Two of these carry a horizontal vacuum chamber of 160 mm outside diameter, its axis 90 above a flat base plate. The chamber with door and pump line weighs about 14 kg, and a user may pull at the door with 100 N; let one saddle bear all of it. The chamber has a blind M6 thread, 14 deep, in its lowest line above each saddle's centre. The base has holes for M6 screws from below, 40 to either side of that centre. On the front saddle a switch bracket is held by two M4 screws at 18 and 30 to the right of centre, 6 above the base, entering from the front. Both saddles should be the same piece. Dry indoor air; 240 a year.

The load is small, so the screws decide the shape. Each saddle is milled from 6061 flat bar, 96 wide, 24 high and 20 thick, with a round seat of radius 80. The seat reaches about 34° up each side, which keeps the chamber from rolling off before it is screwed down.

Under the chamber 10 mm of metal remain. An M6 head sinks 6.2 into the underside, so the saddle still lies flat on the base, and 3.8 are left to clamp. An M6 × 16 screw then reaches 12 into the chamber's thread. The base screws enter threads 12 deep at ±40, where the saddle is already 20 high. The bracket's two M4 threads, 8.5 deep, are cut in every saddle, so that there is one piece to make and stock.

The part in OpenSCAD (millimetres):

```openscad
// Saddle.

$fn = 96;

eps = 0.01;

UP = [0, 0, 0];      // rotations that turn +z along the drilling direction
REAR = [-90, 0, 0];
SIDES = [-1, 1];
PITCH = [[3, 0.5], [4, 0.7], [5, 0.8], [6, 1], [8, 1.25]];
CLEAR = [[3, 3.4], [4, 4.5], [5, 5.5], [6, 6.6]];
COUNTERBORE = [[4, 8], [5, 10], [6, 11]];
PLATE_T = 12;
FOOT_H = 26;
POST_H = 180;
DECK = FOOT_H + PLATE_T;
CHAMBER_Z = DECK + POST_H / 2;
CHAMBER_D = 160;
SADDLE_W = 96;
SADDLE_T = 20;
SADDLE_H = 24;
SADDLE_BOLT = 40;
SADDLE_SINK = 6.2;
SWITCH_PLATE_SCREWS = [for (u = [18, 30]) [u, -84]];

// Holes entering at points along way.
module drill(points, way, d, depth) {
    for (p = points)
        translate(p)
            rotate(way)
                translate([0, 0, -eps])
                    cylinder(d = d, h = depth + eps);
}

// Blind threads; the core hole runs two pitches deeper.
module tap(points, way, m, depth) {
    pitch = lookup(m, PITCH);
    drill(points, way, m, depth);
    drill(points, way, m - pitch, depth + 2 * pitch);
}

module counterbore(points, way, m, sink, depth) {
    drill(points, way, lookup(m, CLEAR), depth);
    drill(points, way, lookup(m, COUNTERBORE), sink);
}

module saddle() {
    difference() {
        rotate([90, 0, 0])
            linear_extrude(height = SADDLE_T, center = true)
                difference() {
                    translate([-SADDLE_W / 2, 0])
                        square([SADDLE_W, SADDLE_H]);
                    translate([0, CHAMBER_Z - DECK])
                        circle(d = CHAMBER_D, $fn = 360);
                }
        counterbore([[0, 0, 0]], UP, 6, SADDLE_SINK, SADDLE_H);
        tap([for (s = SIDES) [s * SADDLE_BOLT, 0, 0]], UP, 6, 12);
        tap([for (p = SWITCH_PLATE_SCREWS) [p[0], -SADDLE_T / 2, CHAMBER_Z - DECK + p[1]]],
            REAR, 4, 8.5);
    }
}

saddle();
```
